One of two mirrored side members, 490 mm long, that press a stack of busbars between them, carry off its heat and serve as earth conductor. Take the face toward the stack and the housing's mid-height as datums. Seven pairs of M6 bolts cross at 29.5 mm above and below mid-height, 78.5 mm apart, and hold the member against an outward push of up to 55 kN/m in a short circuit. Covers lie on it at 51 mm above and below. Three M6 bolts fix each cover to it, 168 mm apart and 4.5 mm out from the face, too near for a spanner inside, so square nuts of 10 x 5 mm must be held. A 3 x 3 mm sponge seals the seam under each cover. An end block, which takes the earth onward, bears on its outer face at each end, under the last pair of cross bolts. Keep clear of lugs that begin 21 mm out. Insulating pads and a bush round the cross bolts set the gap between the two members: the face toward the stack closes on them, and whatever reaches in past that face must clear them, up to 38 mm from mid-height. The air is damp, and 8,000 members are made a year.

Everything that runs the full length can come out of the die, so this is an extrusion in 6061-T6, sawn and then drilled for its fourteen cross bolts. It carries the earth, so it stays free of anodising where covers and end blocks bear on it.

The web is 4 mm thick. At a pitch of 78.5 mm each bolt holds up to 55 × 0.0785/2 = 2.2 kN of the push.

Flanges 18 mm wide point outward, support the covers and stop 3 mm short of the lugs. A rebate 2 mm deep at each tip holds the sponge, which the cover squeezes by a third.

A rail along each edge has a slot of 10.5 x 7.5 mm with a 6.6 mm mouth. The square nuts slide in from the end and cannot turn. The rail straddles the web, since the cover bolts stand only 4.5 mm from its inner face.

The part in OpenSCAD (millimetres):

```openscad
// Side channel.

$fn = 96;
eps = 0.01;

BAR_T = 5;
BAR_H = 45;
WRAP_T = 0.5;  // four layers of PTFE film, which outlasts 30 kA for 1 s from full load
STACK_PITCH = BAR_T + 2 * WRAP_T;
STACK_W = 4 * STACK_PITCH;
STACK_H = BAR_H + 2 * WRAP_T;
LINER_GAP = 1;
HOUSING_L = 490;
HOUSING_H = 106;
COVER_T = 2;
COVER_BOLT_Y = 17.5;
M6_HOLE = 6.6;
CHANNEL_H = HOUSING_H - 2 * COVER_T;
WEB_Y = STACK_W / 2 + LINER_GAP;
WEB_T = 4;  // bears the bars' thrust in a short circuit
FLANGE_T = 3.5;
FLANGE_W = 18;
RAIL_W = 14.5;
RAIL_H = 11.5;
NUT_SLOT_W = 10.5;  // for DIN 557 M6 nuts
NUT_SLOT_H = 7.5;
REBATE_W = 3.5;
REBATE_DEPTH = 2;  // the cover squeezes the seal by a third
PROFILE_R = 0.5;
RAIL_Z = (CHANNEL_H - RAIL_H) / 2;
PAD_H = 13;
TIE_Z = (STACK_H + PAD_H) / 2;
CROSS_BOLT_PITCH = 78.5;  // holds the webs against the 63 kA peak of a short circuit
CROSS_BOLT_XS = [for (k = [-3:3]) k * CROSS_BOLT_PITCH];

module round_corners(r) {
    offset(r = r) offset(delta = -r)
        offset(r = -r) offset(delta = r)
            children();
}

module flange_and_rail() {
    difference() {
        union() {
            translate([0, CHANNEL_H / 2 - FLANGE_T])
                square([FLANGE_W, FLANGE_T]);
            translate([COVER_BOLT_Y - WEB_Y, RAIL_Z])
                square([RAIL_W, RAIL_H], center = true);
        }
        translate([FLANGE_W - REBATE_W, CHANNEL_H / 2 - REBATE_DEPTH])
            square([REBATE_W + eps, REBATE_DEPTH + eps]);
        translate([COVER_BOLT_Y - WEB_Y, RAIL_Z]) {
            square([NUT_SLOT_W, NUT_SLOT_H], center = true);
            translate([-M6_HOLE / 2, 0])
                square([M6_HOLE, RAIL_H]);
        }
    }
}

// The web's inner face lies on the vertical axis; the flanges point outward.
module channel_section() {
    web_h = 2 * (RAIL_Z - NUT_SLOT_H / 2);  // up to the floors of the nut slots
    round_corners(PROFILE_R) {
        translate([0, -web_h / 2])
            square([WEB_T, web_h]);
        flange_and_rail();
        mirror([0, 1]) flange_and_rail();
    }
}

// Presses the stack, sheds its heat and is the protective conductor
difference() {
    rotate([90, 0, 90])
        linear_extrude(height = HOUSING_L, center = true)
            channel_section();
    for (x = CROSS_BOLT_XS, z = [-TIE_Z, TIE_Z])
        translate([x, -eps, z])
            rotate([-90, 0, 0])
                cylinder(h = WEB_T + 2 * eps, r = M6_HOLE / 2);
}
```
